Please design the lid over the shoulder screws of a welding robot. The iron main arm has a round well, 122 mm across, in which the screws of the joint and a grease plug lie. Round the well's mouth is a flat, machined rim out to 148.3 mm diameter. The rim can be drilled and tapped anywhere.

The lid keeps spatter and dust out of the well. It carries no load beyond a knock from a sleeve or a tool, and it comes off whenever the joint is greased. It is the most visible flat on the robot's side, so it should look tidy and match the arm's paint. One per robot, 1,500 a year.

With no load to carry, a plain flat disc is enough. I cut it by laser from 2 mm DC01 sheet and paint it; a pressed dish would need a tool and gain nothing here.

The disc is 148 mm across, just inside the rim, so its edge does not overhang. Four 4.5 mm holes for M4 screws lie on a 136 mm circle, close to the middle of the land between well and edge. Low button heads suit a face that people brush against. Four screws are quick to undo for greasing, and a thin bead of liquid gasket seals the flat joint.

The model, in build123d:

```python
"""Shoulder cap."""

from collections import namedtuple
from math import acos, atan2, cos, degrees, dist, radians, sin, tan
from build123d import *

CENTRE = (0, 0)
STOCK = 2.5  # on each machined face of a casting
LEAD_IN = 0.6
Thread = namedtuple("Thread", "pitch drill clear head key")
THREADS = {3: Thread(0.5, 2.5, 3.4, 5.5, 2.5), 4: Thread(0.7, 3.3, 4.5, 7, 3), 5: Thread(0.8, 4.2, 5.5, 8.5, 4), 6: Thread(1, 5, 6.6, 10, 5),
           8: Thread(1.25, 6.8, 9, 13, 6), 10: Thread(1.5, 8.5, 11, 16, 8), 12: Thread(1.75, 10.2, 13.5, 18, 10),
           20: Thread(1.5, 18.5, 22, 30, 17), 24: Thread(1, 23, 26, 36, 19)}  # ISO 261, 273, 4762
ARM_WELLS = (122, 100)
WAYS = {"+X": Vector(1, 0, 0), "-X": Vector(-1, 0, 0), "+Y": Vector(0, 1, 0), "-Y": Vector(0, -1, 0), "+Z": Vector(0, 0, 1), "-Z": Vector(0, 0, -1)}
CUT = Mode.SUBTRACT
ASIDE = Mode.PRIVATE


def point(axis, level, at=CENTRE):
    u, v = at
    return Vector({"X": (level, u, v), "Y": (u, level, v), "Z": (u, v, level)}[axis[-1]])


def across(axis, level):
    return Plane(point(axis, level), x_dir=point(axis, 0, (1, 0)), z_dir=WAYS[{"X": "+X", "Y": "-Y", "Z": "+Z"}[axis[-1]]])


def seat(way, level, at=CENTRE, turn=0):
    """The place of something that stands on a face which looks that way."""
    return Plane(point(way, level, at), x_dir=point(way, 0, polar(1, turn)), z_dir=WAYS[way]).location


def polar(r, angle, at=CENTRE):
    return at[0] + r * cos(radians(angle)), at[1] + r * sin(radians(angle))


def ring(d, count, start=0, at=CENTRE):
    return [polar(d / 2, start + 360 * k / count, at) for k in range(count)]


def disc(d, at=CENTRE):
    return [(*at, d / 2)]


def inset(outline, by):
    return [(u, v, r - by) for u, v, r in outline]


def tangents(outline):
    """For each circle of an outline: where it is reached, and where it is left."""
    lines = []
    for a, b in zip(outline, outline[1:] + outline):
        out = degrees(atan2(b[1] - a[1], b[0] - a[0]) - acos((a[2] - b[2]) / dist(a[:2], b[:2])))
        lines.append((polar(a[2], out, a), polar(b[2], out, b)))
    return [(lines[k - 1][1], lines[k][0]) for k in range(len(outline))]


def profile(outline, plane=Plane.XY):
    with BuildSketch() as sketch:
        if len(outline) == 1:
            with Locations(outline[0][:2]):
                Circle(outline[0][2])
        else:
            ends = tangents(outline)
            with BuildLine():
                for k, (reached, left) in enumerate(ends):
                    straight = Line(ends[k - 1][1], reached)
                    if outline[k][2]:
                        TangentArc(reached, left, tangent=straight % 1)
            make_face()
    return plane * sketch.face()


def pad(axis, start, end, outline, draft=0, edge=0, mode=Mode.ADD):
    """Extrudes an outline from start to end, with draft, and rounds its far edge."""
    face, way = profile(outline, across(axis, start)), point(axis, end - start)
    if draft:
        far = profile(inset(outline, way.length * tan(radians(draft))), across(axis, end))
        solid = Solid.make_loft([face.outer_wire(), far.outer_wire()], ruled=True)
    else:
        solid = Solid.extrude(face, way)
    if edge:
        solid = solid.fillet(edge, solid.faces().sort_by(Axis((0, 0, 0), way))[-1].edges())
    return solid if mode == ASIDE else add(solid, mode=mode)


def turned(points, place=Location(), mode=Mode.ADD):
    """Revolves a section of (radius, height) about the z axis of a place."""
    solid = place * Solid.revolve(Face(Wire.make_polygon([(r, 0, z) for r, z in dict.fromkeys(points)])), 360, Axis.Z)
    return solid if mode == ASIDE else add(solid, mode=mode)


Facing = namedtuple("Facing", "name way level outline high", defaults=[STOCK + 0.5])  # takes off what stands above the level
Bore = namedtuple("Bore", "name way level at d depth raw fit", defaults=[0, False])  # raw: the hole that is there before
Tapped = namedtuple("Tapped", "name way level at d depth")
Reamed = namedtuple("Reamed", "name way level at d depth")


def drill_point(d, depth):
    return [(d / 2, -depth), (0, -depth - d / 2 * tan(radians(20)))]


def before_reaming(d):
    return round(d) - (0.2 if d < 13 else 0.25)


def hole_section(cut):
    r = cut.d / 2
    if isinstance(cut, Bore):
        return [(0, 0), (r + LEAD_IN * cut.fit, 0), (r, -LEAD_IN * cut.fit), (r, -cut.depth), (0, -cut.depth)]
    if isinstance(cut, Tapped):
        thread = THREADS[cut.d]
        return [(0, 0), (r, 0), (r, -cut.depth), (thread.drill / 2, -cut.depth), *drill_point(thread.drill, cut.depth + 2 * thread.pitch)]
    if isinstance(cut, Reamed):
        drill = before_reaming(cut.d)
        return [(0, 0), (r, 0), (r, -cut.depth), (drill / 2, -cut.depth), *drill_point(drill, cut.depth + 1)]
    mouth = [(cut.head / 2, 0), (cut.head / 2, -cut.sunk), (r, -cut.sunk or r - cut.head / 2)] if cut.head else [(r, 0)]
    return [(0, 0), *mouth, *drill_point(cut.d, cut.depth + 0.3)]


def machine(*cuts, frame=Location()):
    chips = []
    for cut in cuts:
        if isinstance(cut, Facing):
            chips.append(pad(cut.way, cut.level, cut.level + cut.high * sum(WAYS[cut.way]), cut.outline, mode=ASIDE))
        else:
            chips += [turned(hole_section(cut), seat(cut.way, cut.level, at), ASIDE) for at in ([cut.at] if isinstance(cut, Bore) else cut.at)]
    add([frame * chip for chip in chips], mode=CUT)


Blank = namedtuple("Blank", "thick outline openings cuts", defaults=[()])


def holes(d, places):
    return [disc(d, at) for at in places]


SHOULDER_CAP, ELBOW_CAP = (Blank(2, disc(well + 26), holes(4.5, ring(well + 14, 4, 45))) for well in ARM_WELLS)
blank = SHOULDER_CAP

with BuildPart() as piece:
    with BuildSketch():
        add(profile(blank.outline))
        add([profile(opening) for opening in blank.openings], mode=CUT)
    extrude(amount=blank.thick, dir=(0, 0, 1))
    if blank.cuts:
        machine(*blank.cuts)

result = piece.part
```
